Four of these go into every toy quadcopter, 1,200,000 a year. The gear turns a lying motor's drive into the upright rotor's, 5 to 1, with 4.2 mN·m on the rotor at 7,800 rpm and 4.9 at most.

Datum: where the two axes cross; z up, in mm.

- Pinion: nylon, 9 teeth, module 0.3, 20°, profile shift 0.3, tip radius 1.74, root radius 1.04. It lies below the gear's disc, from 5.6 to 8.6 out from the rotor axis.
- Rotor shaft: 1.46 diameter, knurled from z -1 to 3.5.
- Bronze bushes on the shaft: the upper one's lower face is at z 5.1, the lower one's upper face at z -2.8. In flight the rotor's lift of 0.41 N goes through this gear into the upper bush. At rest the rotor sinks by 0.06, and must still turn freely.
- Housing: radius 8.3.

It runs with a little grease and some dust.

The ratio fixes 45 teeth. They face downward, in line with the mould's opening, so injection moulding forms them without a slide. Acetal slides well on the nylon pinion and on bronze.

The teeth lie between radius 6.5 and 7.4 mm, well inside the pinion's length. Each follows the pinion's flank at its own radius, so its shape changes along its length. Tips and roots have 0.11 mm of clearance in flight. When the rotor sinks by 0.06 mm, 0.05 mm is left at the tips.

At 4.9 mN·m a tooth takes 4.9/6.5 = 0.75 N. With a root 0.52 mm thick at the inner end, bending is 6 x 0.75 x 0.7/(0.9 x 0.52²) = 13 MPa, low for acetal.

A 0.9 mm disc with six holes keeps the gear light. The hub, 3.6 mm across at the top, rises to the upper bush to pass on the lift, and ends 0.3 mm above the lower bush. Its long bore, 0.012 mm under the shaft's size, keeps the disc square.

The model, in CadQuery:

```python
"""Crown gear."""

import math
import cadquery as cq

RIB_DRAFT = 0.6
MOTOR_Z = 3
MODULE, PINION_TEETH, CROWN_TEETH, SHIFT, PRESSURE, BACKLASH = 0.3, 9, 45, 0.3, 20, 0.1
RATIO = CROWN_TEETH / PINION_TEETH
TIP_CLEARANCE = 0.11
PINION_TIP = 1.74
PINION_ROOT = 1.04
CROWN_IN, CROWN_OUT, CROWN_RIM, CROWN_TIP, CROWN_WEB, CROWN_T = 6.5, 7.4, 7.6, PINION_ROOT + TIP_CLEARANCE, PINION_TIP + TIP_CLEARANCE, 0.9
BUSH_BORE = 1.5
BUSH_L = 2
SHAFT_D = BUSH_BORE - 0.04
KNURL_GRIP = 0.012  # the bores are this much under the plain size; the knurls' crests, which bite 0.08, are not drawn
LOWER_BUSH_Z, UPPER_BUSH_Z = -1.8, 8.1
THRUST_D = 3.6  # the gear's hub under the upper bush


def tan(degrees):
    return math.tan(math.radians(degrees))


def turned(profile):
    """A profile (r, z) revolved about the upright axis."""
    return cq.Workplane("XZ").polyline(profile).close().revolve(360, (0, 0), (0, 1))


def post(d, z0, z1, lead):
    """Stands on z0 and has its diameter at the tip, z1, with a lead-in chamfer."""
    tip = [(d / 2, z1 - math.copysign(lead, z1 - z0)), (d / 2 - lead, z1)]
    return turned([(0, z0), (d / 2 + abs(z1 - z0) * tan(RIB_DRAFT), z0), *tip, (0, z1)])


def bore(d, z0, z1, lead):
    """Opens at z0, with a lead-in chamfer, and ends at z1."""
    mouth = [(d / 2 + lead, z0), (d / 2, z0 + math.copysign(lead, z1 - z0))]
    return turned([(0, z0), *mouth, (d / 2, z1), (0, z1)])


def pinion_flank(r):
    """Pressure angle, and half the angle that a tooth of the pinion takes, at radius r; in radians."""
    pitch, alpha = MODULE * PINION_TEETH / 2, math.radians(PRESSURE)
    angle = math.acos(min(pitch * math.cos(alpha) / r, 1))
    return angle, MODULE * (math.pi / 2 + 2 * SHIFT * math.tan(alpha)) / (2 * pitch) + math.tan(alpha) - alpha - math.tan(angle) + angle


def crown_tooth(r):
    """The section at radius r: a rack tooth that fits the pinion there. z = 0 is the pinion's axis."""
    rolling = r / RATIO
    angle, half = pinion_flank(rolling)
    width = lambda z: math.pi * r / CROWN_TEETH - rolling * half - BACKLASH / 2 + (z - rolling) * math.tan(angle)
    tip, root = CROWN_TIP, CROWN_WEB + 0.02
    return cq.Wire.makePolygon(
        [cq.Vector(r, -width(tip), tip), cq.Vector(r, width(tip), tip), cq.Vector(r, width(root), root), cq.Vector(r, -width(root), root)],
        close=True,
    )


gear = (
    cq.Workplane("XY", origin=(0, 0, CROWN_WEB))
    .circle(CROWN_RIM)
    .polarArray(4.2, 0, 360, 6)
    .circle(1.3)
    .extrude(CROWN_T)
)
# the hub's upper end takes the thrust; its lower end stays clear of the lower bush, and only shuts that in
gear = gear.union(post(3.2, CROWN_WEB, LOWER_BUSH_Z + BUSH_L + 0.3 - MOTOR_Z, 0.3))
gear = gear.union(post(THRUST_D, CROWN_WEB, UPPER_BUSH_Z - MOTOR_Z, 0.1))

tooth = cq.Solid.makeLoft([crown_tooth(CROWN_IN), crown_tooth(CROWN_OUT)], True)
teeth = cq.Workplane("XY").polarArray(0, 0, 360, CROWN_TEETH).eachpoint(lambda loc: tooth.moved(loc))
gear = gear.union(teeth)

gear = gear.cut(bore(SHAFT_D - KNURL_GRIP, UPPER_BUSH_Z - MOTOR_Z, -MOTOR_Z, 0.15))

result = gear
```
